This gear is also the output shaft of a hobby servo. Datum: its axis and lowest face; mm.
- Lower bearing: fixed PA6-GF30 journal Ø6.2 at height 0, 0.5° draft, top 3.0.
- Upper bearing: PA6 bush, heights 9.7 to 12.2, bore Ø6.1 at its lower end, narrowing upward with 0.5° draft.
- Driven by a PA6-GF30 pinion: 10 teeth, module 0.6, 25°, shift +0.25, 11.1 toward −y, heights 1.4 to 5.9; backlash 0.02. A Ø15 wheel sits above it.
- Room: 17.7 wide; end wall 8.8 from the axis toward +y.
- Turns a sensor through a floating plate, Ø4.6, heights 3.1 to 6.7, needing 0.2 shift each way; slot along x in its top, 1.58×1.4.
- Fixed stops at ±100° from +y, beyond radius 4.6, above height 6.2.
- Horn: 25-tooth spline Ø5.9, heights 13.8 to 17.8; tapping screw Ø2.6 entering 6.5.
- 0.31 N·m; 22 N rod pull.
- 200,000 a year.

One acetal moulding combines wheel, shaft, spline and stop lug, so no joint has to carry the 0.31 N·m. Acetal also differs from the nylon pinion, journal and bush it rubs on.

The centres require 27 teeth. The wheel is 17.1 mm across, 0.3 mm a side inside the room and 0.25 mm off its end wall. Its face is 4.6 mm wide, and coring both sides leaves a 2.4 mm web, so the plastic cools evenly.

The lower bore follows the journal's draft with 0.06 mm play. The 6 mm shaft has 0.1 mm play in the bush, and a 6.8 mm collar stops 0.1 mm below it. Above the journal, a 5 mm room gives the plate its shift, and a 1.6 mm tongue enters the slot with a slight nip.

The lug reaches 7 mm radius and height 8.6, overlapping the stops by 2.4 mm both ways. A 2.1 mm pilot, 9 mm deep, takes the screw. Shear at the spline's root is 310 / 30 = 10 MPa.

CAD program (CadQuery, mm):

```python
"""Output gear."""

import math
import cadquery as cq

DRAFT, COVER_DRAFT, BOSS_DRAFT, DISH_DRAFT = 0.5, 1, 5, 30
LEAD_IN = 0.3
ROOT_R = 0.3  # inside corners of the mouldings
JOURNAL_PLAY = 0.06  # of this gear on the fixed journal
STAGE_4 = (0.6, 27, 25, 0.25, 0.02)  # module, wheel, angle, shift, backlash
JOURNAL_D = 6.2
JOURNAL_Z = 27.8
PIN_LEAD_IN = 0.15
GATES = 3
DIMPLE_D = 1.2
DIMPLE = 0.2
OUTPUT_GATE_R = 4.1
OUTPUT_Z = 24.8
OUTPUT_HUB_D, OUTPUT_TEETH_Z, OUTPUT_FACE = 9.7, 25.8, 4.6
OUTPUT_RIM_D, OUTPUT_WEB = 12, 2.4
COLLAR_D, COLLAR_Z = 6.8, 34.4
LUG_W, LUG_R, LUG_Z = 2.4, 7, 33.4
SHAFT_D, SPLINE_Z, SPLINE_TOP_Z = 6, 38.6, 42.6
SPLINE_TEETH, SPLINE_D, SPLINE_ROOT_D = 25, 5.9, 5.4  # 25T standard servo spline
HORN_PILOT_D, HORN_PILOT_L = 2.1, 9
DRIVE_D, DRIVE_Z, DRIVE_SLOT, DRIVE_WEB = 4.6, 27.9, 1.4, 0.8
DRIVE_H = 2 * DRIVE_SLOT + DRIVE_WEB
DRIVE_FLOAT = 0.2
TONGUE_W = 1.6


def lean(height, draft=DRAFT):
    """How far a drafted wall moves in over that height."""
    return height * math.tan(math.radians(draft))


def polar(radius, angle):
    return radius * math.cos(angle), radius * math.sin(angle)


def gear_outline(module, teeth, angle, shift, backlash, first_tooth):
    """Involute teeth with round roots; one tooth points along first_tooth."""
    alpha = math.radians(angle)
    pitch_r = module * teeth / 2
    base_r = pitch_r * math.cos(alpha)
    tip_r = pitch_r + module * (1 + shift)
    root_r = pitch_r - module * (1.25 - shift)
    foot_r = root_r + 0.25 * module
    start_r = max(foot_r, base_r)
    thickness = math.pi / 2 + 2 * shift * math.tan(alpha) - backlash / module / 2

    def half_angle(r):
        roll = math.acos(min(base_r / r, 1))
        return thickness / teeth + math.tan(alpha) - alpha - math.tan(roll) + roll

    radii = [start_r + (tip_r - start_r) * (k / 3) ** 1.3 for k in range(4)]
    step = 2 * math.pi / teeth
    first = math.radians(first_tooth)
    outline = cq.Workplane("XY").moveTo(*polar(start_r, first - half_angle(start_r)))
    for n in range(teeth):
        middle = first + n * step
        rising = [polar(r, middle - half_angle(r)) for r in radii]
        falling = [polar(r, middle + half_angle(r)) for r in reversed(radii)]
        outline = (
            outline.spline(rising[1:], includeCurrent=True)
            .lineTo(*falling[0])
            .spline(falling[1:], includeCurrent=True)
            .threePointArc(polar(root_r, middle + step / 2), polar(start_r, middle + step - half_angle(start_r)))
        )
    return outline.close()


def wheel_outline(stage, toward):
    """The wheel of a stage, with a gap toward its pinion."""
    module, wheel, angle, shift, backlash = stage
    return gear_outline(module, wheel, angle, -shift, backlash, toward + 180 / wheel)


def spline_outline():
    """The 25T servo spline."""
    step = 2 * math.pi / SPLINE_TEETH
    tooth = [(SPLINE_ROOT_D, -0.4), (SPLINE_D, -0.1), (SPLINE_D, 0.1), (SPLINE_ROOT_D, 0.4)]
    points = [polar(d / 2, math.pi / 2 + (n + part) * step) for n in range(SPLINE_TEETH) for d, part in tooth]
    return cq.Workplane("XY").polyline(points).close()


def peg(d, z0, z1, places=((0, 0),), draft=DRAFT):
    """Drafted round bosses or holes: d across at z0, narrowing toward z1."""
    height = abs(z1 - z0)
    way = cq.Vector(0, 0, 1 if z1 > z0 else -1)
    cone = cq.Solid.makeCone(d / 2, d / 2 - lean(height, draft), height, cq.Vector(0, 0, z0), way)
    return cq.Workplane("XY").pushPoints(places).eachpoint(cone)


def mouth(d, z, way, size=LEAD_IN):
    """A 45 degree lead-in on a hole of that diameter, which opens at z and runs along way (1 up, -1 down)."""
    return peg(d + 2 * size, z, z + way * 2 * size, draft=45)


def gate_places(radius):
    return [polar(radius, math.radians(-90 + 360 * n / GATES)) for n in range(GATES)]


def gate_dimples(radius, z, way):
    """The dimples for the pin gates of the gear, which open at z and run along way."""
    return peg(DIMPLE_D, z, z + way * DIMPLE, gate_places(radius), draft=DISH_DRAFT)


teeth, seat, collar, lug, spline, top = (z - OUTPUT_Z for z in (OUTPUT_TEETH_Z, JOURNAL_Z, COLLAR_Z, LUG_Z, SPLINE_Z, SPLINE_TOP_Z))
web = teeth + (OUTPUT_FACE - OUTPUT_WEB) / 2

# Spline, with a chamfered tip
splined_end = (
    spline_outline()
    .extrude(top - spline, taper=DRAFT)
    .translate((0, 0, spline))
    .intersect(peg(SPLINE_D - 2 * LEAD_IN + 2 * (top - spline), spline, top, draft=45))
)

# Wheel, cored from both faces, with its hub, collar and journal
gear = (
    wheel_outline(STAGE_4, -90)
    .extrude(OUTPUT_FACE)
    .translate((0, 0, teeth))
    .cut(peg(OUTPUT_RIM_D, teeth, web, draft=BOSS_DRAFT))
    .cut(peg(OUTPUT_RIM_D, teeth + OUTPUT_FACE, web + OUTPUT_WEB, draft=BOSS_DRAFT))
    .union(peg(OUTPUT_HUB_D, web, 0, draft=COVER_DRAFT))
    .union(peg(COLLAR_D, web + OUTPUT_WEB, collar))
    .edges("%CIRCLE")
    .filter(lambda e: any(abs(e.Center().z - z) < 0.001 for z in (web, web + OUTPUT_WEB)))
    .fillet(ROOT_R)
    .cut(gate_dimples(OUTPUT_GATE_R, 0, 1))
    .union(peg(SHAFT_D, collar, spline))
    .union(splined_end)
)

# Stop lug
stop_lug = (
    cq.Workplane("XY", origin=(0, 0, web))
    .center(0, LUG_R / 2)
    .rect(LUG_W + 2 * lean(lug - web), LUG_R)
    .extrude(lug - web, taper=DRAFT)
)
gear = gear.union(stop_lug)

# Lower bearing, and the room for the drive plate with the tongue across its roof
roof = DRIVE_Z + DRIVE_H + DRIVE_FLOAT - OUTPUT_Z
tongue = (
    cq.Workplane("XY", origin=(0, 0, roof - DRIVE_SLOT))
    .box(JOURNAL_D, TONGUE_W, DRIVE_SLOT, centered=(True, True, False))
    .faces("<Z")
    .edges()
    .chamfer(PIN_LEAD_IN)
)
gear = (
    gear.cut(peg(JOURNAL_D + JOURNAL_PLAY, 0, seat))
    .cut(mouth(JOURNAL_D + JOURNAL_PLAY, 0, 1))
    .cut(peg(DRIVE_D + 2 * DRIVE_FLOAT + 2 * lean(roof - seat), seat, roof))
    .union(tongue)
)

# Pilot for the horn screw
gear = gear.cut(peg(HORN_PILOT_D, top, top - HORN_PILOT_L))

result = gear
```
